At the far end of a linear axis, this wheel turns the belt back; it drives nothing.

- Belt: AT5, 70 mm wide, running with its teeth inward. The tooth tips must run 24.45 mm from the axis and the back at 27.15 mm. It must be kept from wandering off.
- Load: up to 3,710 N, always from the same side, at up to 1,000 rpm.
- Bearings: two of 20 × 42 × 12, with C3 clearance to allow for tight seats. Their inner rings sit against a steel axle's body, 38.8 mm long; they must float endways on it, and are held outside by circlips DIN 472.
- Room: 77 mm between the axle's supports, and 28.5 mm from the axis to the cover.
- Halls at 10 to 40 °C; the wheel itself may reach 60 °C.
- 2,000 a year.

Since it drives nothing, the wheel needs no teeth. The belt's tooth tips run on a plain track 48.9 mm in diameter and 71 wide. Flanges of 56 mm stand 0.85 above the belt's back and keep it within 0.5 mm either way. Over the flanges it is 75 wide, 1 mm clear of each support.

Turned from 6061 tube, it is light and needs no tooling. The load stays on one side while the outer rings turn, so they must be tight. Aluminium also grows away from steel when warm. The seats are therefore bored to 41.946 to 41.962, which is 0.027 to 0.054 tight at 20 °C and still about 0.007 at 60 °C.

Shoulders 39 mm apart, with a 38 mm bore, set the bearings' places and leave the inner rings 0.1 mm of float each. The shell round the seats is 3.5 thick, and 2.2 at the circlip grooves.

The part in CadQuery (millimetres):

```python
"""Idler."""

import cadquery as cq

LEAD = 0.5
TOOTH_H = 1.2
PULLEY_D = 51.3
TIP_R = PULLEY_D / 2 - TOOTH_H
SLIP = 0.1  # play of pieces that are laid in
IDLER_BEARING = (20, 42, 12, 27)  # 6004
IDLER_CLIP = (44.5, 36.5, 1.75)  # DIN 472 42
IDLER_W, IDLER_TRACK, IDLER_FLANGE_D = 75, 71, 56
IDLER_BORE = 41.95
IDLER_SHOULDER_D, IDLER_SHOULDER_Y = 38, 19.5
IDLER_CLIP_Y = IDLER_SHOULDER_Y + IDLER_BEARING[2]

bore, flange, side, track, groove_w = IDLER_BORE / 2, IDLER_FLANGE_D / 2, IDLER_W / 2, IDLER_TRACK / 2, IDLER_CLIP[2] + SLIP
half = [
    (TIP_R, track),
    (flange, track),
    (flange, side),
    (bore + LEAD, side),
    (bore, side - LEAD),
    (bore, IDLER_CLIP_Y + groove_w),
    (IDLER_CLIP[0] / 2, IDLER_CLIP_Y + groove_w),
    (IDLER_CLIP[0] / 2, IDLER_CLIP_Y),
    (bore, IDLER_CLIP_Y),
    (bore, IDLER_SHOULDER_Y),
    (IDLER_SHOULDER_D / 2, IDLER_SHOULDER_Y),
]
idler = (
    cq.Workplane("XZ")
    .polyline([*half, *[(r, -z) for r, z in reversed(half)]])
    .close()
    .revolve(360, (0, 0, 0), (0, 1, 0))
)

result = idler
```
